Wanted: the crossbar that closes the top rear edge of a field robot's body frame, 20 a year.

Datum is the middle of the machine at the underside of the deck sheet, in the frame's rear plane. x runs forward, y sideways, z up.

- Two fore-and-aft tubes end the bar's space: inner faces at y = ±630.
- Two posts, 60 x 60, come up from below at y = ±500. Their tops are at z = -40 and their backs at x = 0.
- The mast's base plate, 10 thick and 140 wide, meets the bar at x = 40, flush with z = 0.
- The deck needs M5 threads at y = ±250.
- The rear covers need M5 threads at y = ±445 and ±552, 20 below the deck.

The boom's lift pulls each post top rearward with up to 1.8 kN. All steelwork here is welded and coated as one frame.

The two posts load the bar 130 from its ends, so it bends with 1,800 N x 0.13 m = 234 N m. It also has to offer flat faces on top and behind for screws.

Square tube 40 x 40 x 3 does both. Its modulus is 4,660 mm³, which gives 50 MPa, and still under 60 MPa where a hole weakens the rear wall. S235 is enough.

The bar is sawn square to 1,260 and fits between the side tubes. Forty millimetres of height fill the step above the posts, and the same depth meets the mast's plate.

A 3 mm wall is too thin for a durable M5 thread, so each screw gets a rivet nut in a 7 mm hole: two in the top and four in the rear face. They are drilled in a jig, each through one wall only. The ends are welded to the side tubes and the underside to the posts.

CAD program (CadQuery, mm):

```python
"""Rear deck bar. Here x runs along the bar from its right end (the brief's y = -630), y rearward and z up, both from the middle of its section."""

import cadquery as cq

SIDES = (-1, 1)
RIVET_HOLE = 7
RAIL_TUBE = (60, 100, 4, 8)
BOOM_TUBE = (40, 40, 3, 6)
BAR = BOOM_TUBE[0]
RAIL_Y = 600
RAIL_OUT = RAIL_Y + RAIL_TUBE[0] / 2
DECK_BAR_SCREWS = (-250, 250)
END_SCREWS = [side * y for side in SIDES for y in (445, 552)]


def tube(stock, length):
    """Box section along x from 0 to length."""
    width, height, wall, radius = stock
    bore = (
        cq.Workplane("YZ")
        .rect(width - 2 * wall, height - 2 * wall)
        .extrude(length)
        .edges("|X")
        .fillet(radius - wall)
    )
    return cq.Workplane("YZ").rect(width, height).extrude(length).edges("|X").fillet(radius).cut(bore)


def make_deck_bar():
    holes = (
        cq.Workplane("XY", origin=(RAIL_OUT, 0, BAR / 2))
        .pushPoints([(y, 0) for y in DECK_BAR_SCREWS])
        .circle(RIVET_HOLE / 2)
        .extrude(-2 * BOOM_TUBE[2], both=True)
    )
    return tube(BOOM_TUBE, 2 * RAIL_OUT).cut(holes)


def make_rear_deck_bar():
    holes = (
        cq.Workplane("XZ", origin=(RAIL_OUT, BAR / 2, 0))
        .pushPoints([(y, 0) for y in END_SCREWS])
        .circle(RIVET_HOLE / 2)
        .extrude(2 * BOOM_TUBE[2], both=True)
    )
    return make_deck_bar().cut(holes)


result = make_rear_deck_bar()
```
